This is the tread under the foot of a free-floating robot, which pushes off cabin walls and parks against them; six are needed a year. The shoe's underside is flat and open, with a 3 mm rim and 2 mm ribs: one lengthwise in the middle and four across. The shoe is closed above, and the ribs reach up to its top, so they part it into ten cells. Its outline is symmetrical. Measured from the ankle's axis, the half-widths at the corners are 55 at 172 forward (radius 46), 53 at 80 forward (radius 300), 41 at the axis (radius 300) and 40 at 78 back (radius 36). The shoe ends 82 mm below that axis, and the wall should be no more than 86 below it. A hard push puts about 100 N on one foot. It mustn't mark the panels or slip on them.

Rubber grips a smooth panel where a hard shoe would slide, so the tread is EPDM sheet in a light colour. A flat sheet with one closed outline and ten plain holes needs no mould; a laser cuts it.

The outline is the shoe's own, 250 mm long, so the rim is backed all the way round and no lip sticks out to peel. The thickness is 3 mm, which puts the tread 85 below the ankle and inside the limit of 86.

The sheet has to bridge an open shoe. Rim and ribs give about 3,000 mm² to bond to and push against, so 100 N is only 0.03 MPa there. The face is plain but for a 2 mm vent hole into each of the shoe's ten cells, which an unbroken sheet would seal. In an aircraft's hold, where the pressure is some 25 kPa lower, the air in the largest cell, about 48 x 50 mm, would then bulge the sheet and pull at its bond with 60 N. The holes lie clear of rim and ribs, 20 mm to either side of the middle, at 145, 95 and 48 forward of the ankle's axis, at the axis, and 51 back. The same laser cuts them. Left and right are the same piece, as outline and holes are symmetrical.

The model, in build123d:

```python
"""Sole. z = 0 is the face that meets the wall, and z = 3 is bonded to the shoe. The ankle's axis is 85 above z = 0, over y = 0, and -y is forward."""

import math
from build123d import *

def symmetric(half):
    """A whole outline from its half at u >= 0."""
    return [*half, *((-p[0], *p[1:]) for p in reversed(half) if p[0])]


FOOT_PLAN = [(55, -172, 46), (53, -80, 300), (41, 0, 300), (40, 78, 36)]
SOLE_T = 3
VENT_D, VENTS = 2, [(x, y) for x in (-20, 20) for y in (-145, -95, -48, 0, 51)]  # one into each of the shoe's ten cells
AXES = {"x": Vector(1, 0, 0), "y": Vector(0, 1, 0), "z": Vector(0, 0, 1)}


def discs(d, spots):
    return [Face(Wire.make_circle(d / 2, Plane((u, v, 0)))) for u, v in spots]


def corners(points):
    """For each corner (u, v) or (u, v, radius) of a closed outline: where its arc starts, its middle and its end."""
    out = []
    for before, point, after in zip([points[-1], *points], points, [*points[1:], points[0]]):
        at = Vector(*point[:2])
        a, b = ((Vector(*p[:2]) - at).normalized() for p in (before, after))
        radius, half = (point[2] if len(point) > 2 else 0), math.acos(max(-1, min(1, a.dot(b)))) / 2
        reach = radius / math.tan(half)
        out.append((at + a * reach, at + (a + b).normalized() * (radius / math.sin(half) - radius), at + b * reach) if radius else (at, None, at))
    return out


def outline(points):
    edges, bends = [], corners(points)
    for (start, middle, end), following in zip(bends, [*bends[1:], bends[0]]):
        if middle is not None:
            edges.append(Edge.make_three_point_arc(start, middle, end))
        if (following[0] - end).length > 1e-6:
            edges.append(Edge.make_line(end, following[0]))
    face = Face(Wire(edges))
    return [face if face.normal_at().Z > 0 else -face]


def across(axis, at):
    return {"x": Plane.YZ.offset(at), "y": Plane.XZ.offset(-at), "z": Plane.XY.offset(at)}[axis]


def pad(axis, start, end, shapes, mode=Mode.ADD):
    """Sketch and extrude."""
    with BuildSketch(across(axis, start)) as sketch:
        add(shapes)
    extrude(sketch.sketch, amount=abs(end - start), dir=AXES[axis] * math.copysign(1, end - start), mode=mode)


with BuildPart() as part:
    pad("z", 0, SOLE_T, outline(symmetric(FOOT_PLAN)))
    pad("z", 0, SOLE_T, discs(VENT_D, VENTS), Mode.SUBTRACT)

result = part.part
```
